A lifting arm swivels under a hanging square box. Design the box's upper plate, which joins it to the crane carriage and carries the swivel's brake and stop.

Coordinates from the swivel's axis:

- Below: box walls 450 mm square outside, 3 mm thick, welded on.
- Above: eight M16 bolts come down from the carriage at (±240, ±120) and (±120, ±240).
- Brake caliper on top: two M12 at (±50, 180). It pushes sideways with 2.5 kN at y = 130, 31 mm above the plate.
- Stop post from below: M16 stud, 18 mm long, at (0, 148).
- The swivel's hub, 177 mm across, and a stop ring with one arm of 171 mm radius go in from above.
- At the 125% test the arm tilts the box with 2.9 kN m; the worst bolt pulls 3.0 kN.

40 a year.

The plate is mostly a frame round an opening, with threads in it. Laser-cut S235, 19.05 mm thick, suits that: M16 threads get 1.2 diameters of depth, and the 18 mm stud doesn't stick out on top. No nuts are needed.

The outside is 528 mm square, which leaves 24 mm from the outer bolts to the edge. These bolts stand only 15 mm outside the walls, so their pull hardly bends the plate.

The opening is 390 mm square, wide enough for the hub and for the stop ring's arm. From one side a tongue 130 mm wide reaches in to 120 mm from the axis. It carries the stop post and brings metal under the caliper. The brake's 2.5 kN acts 65 mm from the tongue's root, which bends it with only about 3 MPa, and 41 mm above the middle of its thickness, which twists it with about 7 MPa of shear. S235 bears both easily. Holes are drilled and tapped after cutting, and masked when the welded box is painted.

The part in CadQuery (millimetres):

```python
"""Pedestal top."""

import cadquery as cq

SIDES = (-1, 1)
T19 = 19.05
INNER = 240
PEDESTAL_BOLTS = 120
TOP_PLATE, WINDOW, TONGUE = 528, 390, (130, 120)
PAD_R = 130
CALIPER_BOLTS = (100, 50)
POST_R = 148


def corners(a, b, x=0, y=0):
    """The corners of a rectangle a by b about (x, y)."""
    return [(x + i * a / 2, y + j * b / 2) for i in SIDES for j in SIDES]


PEDESTAL_SCREWS = corners(2 * INNER, 2 * PEDESTAL_BOLTS) + corners(2 * PEDESTAL_BOLTS, 2 * INNER)
CALIPER_SCREWS = [(s * CALIPER_BOLTS[0] / 2, PAD_R + CALIPER_BOLTS[1]) for s in SIDES]

w, (t, tip) = WINDOW / 2, (TONGUE[0] / 2, TONGUE[1])

# The window, with the tongue left standing in its north side
window = (
    cq.Workplane("XY")
    .polyline([(-w, -w), (w, -w), (w, w), (t, w), (t, tip), (-t, tip), (-t, w), (-w, w)])
    .close()
    .extrude(T19)
)
window = window.edges("|Z").edges("<X or >X").fillet(40)
window = window.edges("|Z").filter(lambda e: abs(e.Center().x) < t + 1 and e.Center().y > w - 1).fillet(15)
window = window.edges("|Z").filter(lambda e: abs(e.Center().y - tip) < 0.01).fillet(8)

top = (
    cq.Workplane("XY")
    .rect(TOP_PLATE, TOP_PLATE)
    .extrude(T19)
    .edges("|Z")
    .fillet(10)
    .cut(window)
)

# Tapped holes, right through
top = (
    top.faces(">Z")
    .workplane(origin=(0, 0, T19))
    .pushPoints([*PEDESTAL_SCREWS, (0, POST_R)])
    .hole(16)
    .faces(">Z")
    .workplane(origin=(0, 0, T19))
    .pushPoints(CALIPER_SCREWS)
    .hole(12)
)

result = top
```
